Body of a 50 mm stroke air cylinder that travels while its rod stands still. Datum: the carriage's rear face, on the axis. Distances run back.

- Carriage: 35 mm bore, free 14 mm deep; four M5 threads on a 34 mm square; a 3 mm dowel stands out 4 mm, 10.5 mm to the right, seen from behind, and 19.3 mm below; two 4.3 mm switch pockets, 12 mm deep, 20 mm to either side and 9.2 mm above, carry the side slots on to the magnet of the drawn-in piston.
- Piston: for a 32 mm bore, 15.7 mm long over its bumpers, O-ring 11.5 mm from its front end.
- Rod gland: 34.92 mm, 3.8 mm thick at its rim, O-ring sealed, held by a DIN 472 35 x 1.5 circlip.
- Guide bar: seats 22.5 mm below the axis, centred at 45 mm; tongue 13.96 x 1.5 mm; M3 screws 22 mm apart lengthwise, 21 mm across, reaching in 5.3 mm.
- Next plate at 73 mm.
- 0.6 MPa, two G1/8 ports on top, about 300 mm/s.
- Room for 4 mm drop-in switches.
- 300 a year.

Switch slots and long bolt passages run the whole length, so the body is sawn from a 45 mm wide 6063 extrusion. It has six 4.2 mm slots with 3.2 mm mouths and a raised strip that gives the ports their thread depth.

The cavity must hold 50 mm of stroke and 15.7 mm of piston, 65.7 mm in all. A turned nose, 34.92 mm in diameter and 12 mm long, takes part of it into the carriage, so the body ends at 66 mm. The nose's 1.46 mm wall sees 0.6 × 16/1.46 = 6.6 MPa. Boring it blind saves a front cover and its seal.

From each port a 1.4 mm passage enters the bore just beyond the seal's travel and throttles the speed. A 20 degree lead-in protects the O-ring during assembly. The bore is honed, hard anodised and polished. The underside is milled with a 14 mm channel for the bar's tongue and four M3 threads.

CAD program (build123d, mm):

```python
"""Long barrel.

The nose's tip is on z = 0 and the carriage's rear face on z = 12; z runs back and y up. The slide piece is the guide bar.
"""

import math
from build123d import *

TAP_DRILL = {3: 2.5, 4: 3.3, 5: 4.2, 6: 5, 8: 6.8}
CLEAR = {3: 3.4, 4: 4.5, 5: 5.5, 6: 6.6, 8: 9}  # ISO 273, medium
DRILL_POINT = 0.3  # of the diameter, at 118 degrees
LEAD = 0.5  # lead-in of bores and spigots
BREAK = 0.3  # broken edges and small lead-ins
PILOT_PLAY = 0.08  # a spigot is this much under its bore
STROKE_1, STROKE_2 = 20, 50
BORE = 32
SIDE = 45  # across the barrel
BARREL_CORNER = 2.5
STRIP_W, STRIP_TOP = 14, 27  # the raised strip with the ports
GROOVE_AT, GROOVE_MOUTH = 9.2, 3.2  # sensor grooves, two on the top and on each side
GROOVE_D, GROOVE_CENTRE = 4.2, 2.5  # C-slot for 4 mm cylinder switches, which drop in through the mouth
CHANNEL_W, CHANNEL_DEPTH = 14, 3  # in the milled underside, for a slide piece's tongue
BOLT_SQUARE, BOLT = 34, 5
BOLT_SINK_D, BOLT_SINK = 9, 6
SHORT_BARREL = 48
LONG_BARREL = SHORT_BARREL + STROKE_2 - STROKE_1
NOSE_D, NOSE = 35, 12  # the long barrel's bore runs on into the carriage
STUB_L = 1.8
HOLLOW_D, HOLLOW = 18, 4.5  # only in the short barrel, which has a stub instead of this nose
FLOOR, FLOOR_D = 5.5, 31  # the bore is blind, and its floor's corner is bevelled
PORT_D = 9.73
PORT_DRILL = 8.8
PORT_THREAD, PORT_DEPTH = 8.6, 10  # a bottoming tap leaves the 7.4 of full thread of ISO 16030
PORT_FROM_ROD_END, PORT_FROM_BLIND_END = 12.5, 6.5
PASSAGE_D = 1.4  # limits the speed to about 300 mm/s
PASSAGE_SHIFT, PASSAGE_OVER_FLOOR = 3.6, 2.5  # each opens in the honed bore, 1.4 or more beyond the piston seal's travel
BORE_MOUTH_D, BORE_LEAD = 33, 1.4  # 20 degree lead-in for the piston seal, ISO 3601-2
GLAND_SEAT_D, GLAND_SEAT = 35, 6.8
CLIP_GROOVE_D = 37
CLIP_GROOVE_W = 1.6
CLIP_RAMP_D, CLIP_RAMP = 35.7, 0.8  # leads the gland's O-ring back out of that groove
GLAND_FLANGE = 3.8
BAR_FROM_ROD_END = 21
SLIDE_SCREW, SLIDE_SCREW_X, SLIDE_SCREW_Y = 3, 11, 10.5  # flanged heads, which keep the acetal guide bar under 15 MPa
SLIDE_TAP = 6.1
SLIDE_HOLE = 7
CLOCK_PIN_D = 3
CLOCK_PIN_AT = (10.5, -19.3)
CLOCK_HOLE = 7
PIN_SLIP = 0.02
BOLTS = [(i * BOLT_SQUARE / 2, j * BOLT_SQUARE / 2) for j in (1, -1) for i in (-1, 1)]
SLIDE_SCREWS = [(i * SLIDE_SCREW_X, j * SLIDE_SCREW_Y) for i in (-1, 1) for j in (-1, 1)]
HIGH = (Align.CENTER, Align.CENTER, Align.MAX)


def outline(corners):
    """A face through corners (x, y) or (x, y, radius)."""
    with BuildSketch() as sketch:
        Polygon(*[c[:2] for c in corners], align=None)
        for radius in {c[2] for c in corners if len(c) > 2}:
            spots = [c[:2] for c in corners if c[2:] == (radius,)]
            fillet([v for v in sketch.vertices() if any(math.dist((v.X, v.Y), p) < 1e-5 for p in spots)], radius)
    return sketch.sketch


def quarter(corners, turns):
    """Corners turned about the origin by quarter turns."""
    for _ in range(turns):
        corners = [(-y, x, *r) for x, y, *r in corners]
    return corners


def mirrored_x(corners):
    return [(-x, y, *r) for x, y, *r in reversed(corners)]


def turned(contour):
    """The half section of a turned piece, from (diameter, z), ready to revolve about z."""
    with BuildSketch(Plane.XZ) as sketch:
        Polygon(*[(d / 2, z) for d, z in contour], align=None)
    return sketch.sketch


def ring(inner, outer, z0, z1):
    """The half section of a ring or a groove."""
    return turned([(inner, z0), (outer, z0), (outer, z1), (inner, z1)])


def bore(d, depth, lead=0):
    """The half section of a hole that goes down from z = 0, with a lead-in."""
    mouth = [(d + 2 * lead, 0), (d, -lead)] if lead else [(d, 0)]
    return [(0, 0), *mouth, (d, -depth), (0, -depth)]


def tapped(size, thread, depth):
    """The same for a blind tapped hole, which ends in the drill's point."""
    core = TAP_DRILL[size]
    return [(0, 0), (size, 0), (size, -thread), (core, -thread), (core, -depth), (0, -depth - DRILL_POINT * core)]


def hole(contour):
    """The room that such a hole takes."""
    with BuildPart() as room:
        revolve(turned(contour), Axis.Z)
    return room.part


def top(z, points=((0, 0),)):
    """Places for holes in a face at z that looks up."""
    return [Location((x, y, z)) for x, y in points]


def underside(z, points=((0, 0),)):
    """Places for holes in a face at z that looks down."""
    return [Location((x, y, z), (180, 0, 0)) for x, y in points]


def barrel_corners(stock=0):
    """The outline: the grooves' mouths, the port strip toward +y, and the underside with its channel, which is extruded with stock."""
    half, inner, outer = SIDE / 2, GROOVE_AT - GROOVE_MOUTH / 2, GROOVE_AT + GROOVE_MOUTH / 2
    plain = [(half - BARREL_CORNER, half, 1.5), (outer, half, 0.4), (outer, half - GROOVE_CENTRE), (inner, half - GROOVE_CENTRE), (inner, half, 0.4)]
    raised = [*plain[:-1], (inner, half + 0.3, 1), (STRIP_W / 2, half + 1.5, 1), (STRIP_W / 2, STRIP_TOP, 0.4)]
    under = [(half - BARREL_CORNER - stock, half + stock), (CHANNEL_W / 2 - stock, half + stock), (CHANNEL_W / 2 - stock, half - CHANNEL_DEPTH + stock)]
    return [c for turns, side in enumerate((raised, plain, under, plain)) for c in quarter(side + mirrored_x(side), turns)]


GROOVES = [c for turns in (0, 1, 3) for c in quarter([(way * GROOVE_AT, SIDE / 2 - GROOVE_CENTRE) for way in (-1, 1)], turns)]


def barrel_ports(length, nose):
    """(port, passage) along the barrel, at the blind end and at the rod end."""
    blind_end, rod_end = nose + PORT_FROM_BLIND_END, length - PORT_FROM_ROD_END
    return [(blind_end, blind_end - PASSAGE_SHIFT if nose else FLOOR + PASSAGE_OVER_FLOOR), (rod_end, rod_end + PASSAGE_SHIFT)]


def barrel_bore(length):
    """From the rod end: the gland's seat, the lead-in for the piston seal, the bore and its floor."""
    seat = length - GLAND_SEAT
    return [(GLAND_SEAT_D + 2 * LEAD, length), (GLAND_SEAT_D, length - LEAD), (GLAND_SEAT_D, seat),
            (BORE_MOUTH_D, seat), (BORE, seat - BORE_LEAD), (BORE, FLOOR + (BORE - FLOOR_D) / 2), (FLOOR_D, FLOOR)]


def barrel_nose(nose):
    """The turned pilot at the blind end, from its tip to the barrel's mounting face."""
    d, tip = NOSE_D - PILOT_PLAY, 0 if nose else -STUB_L
    return [(d - 2 * BREAK, tip), (d, tip + BREAK), (d, nose)]


def barrel_taps(length, nose):
    """(x, z) of the slide piece's screws in the underside."""
    middle = length - BAR_FROM_ROD_END if nose else length / 2
    return [(y, middle + x) for x, y in SLIDE_SCREWS]


length = LONG_BARREL
nose = NOSE

clip, pilot = length - GLAND_SEAT + GLAND_FLANGE, barrel_nose(nose)
with BuildPart() as part:
    with BuildSketch(Plane.XY.offset(nose)):
        add(outline(barrel_corners()))
        with Locations(*GROOVES):
            Circle(GROOVE_D / 2, mode=Mode.SUBTRACT)
        with Locations(*BOLTS):
            Circle(CLEAR[BOLT] / 2, mode=Mode.SUBTRACT)
    extrude(amount=length - nose)
    revolve(turned([(0, pilot[0][1]), *pilot, (0, nose)]), Axis.Z)
    revolve(turned([(0, length), *barrel_bore(length), (0, FLOOR)]), Axis.Z, mode=Mode.SUBTRACT)
    revolve(ring(BORE, CLIP_GROOVE_D, clip, clip + CLIP_GROOVE_W), Axis.Z, mode=Mode.SUBTRACT)
    revolve(turned([(0, clip), (CLIP_RAMP_D, clip), (GLAND_SEAT_D, clip - CLIP_RAMP), (0, clip - CLIP_RAMP)]), Axis.Z, mode=Mode.SUBTRACT)
    with Locations(*top(length, BOLTS)):
        Hole(BOLT_SINK_D / 2, BOLT_SINK)
    for port, passage in barrel_ports(length, nose):
        with Locations(Location((0, STRIP_TOP, port), (-90, 0, 0))):
            add(hole(bore(PORT_D, PORT_THREAD, BREAK)), mode=Mode.SUBTRACT)
            Hole(PORT_DRILL / 2, PORT_DEPTH)
        with Locations(Location((0, STRIP_TOP - PORT_THREAD, passage), (-90, 0, 0))):
            Cylinder(PASSAGE_D / 2, STRIP_TOP - PORT_THREAD, align=HIGH, mode=Mode.SUBTRACT)
    with Locations(*[Location((x, -SIDE / 2, z), (90, 0, 0)) for x, z in barrel_taps(length, nose)]):
        add(hole(tapped(SLIDE_SCREW, SLIDE_TAP, SLIDE_HOLE)), mode=Mode.SUBTRACT)
    if nose:
        with Locations(*underside(nose, [CLOCK_PIN_AT])):
            add(hole(bore(CLOCK_PIN_D + PIN_SLIP, CLOCK_HOLE, BREAK)), mode=Mode.SUBTRACT)
    else:
        with Locations(*underside(-STUB_L)):
            Hole(HOLLOW_D / 2, HOLLOW)

result = part.part
```
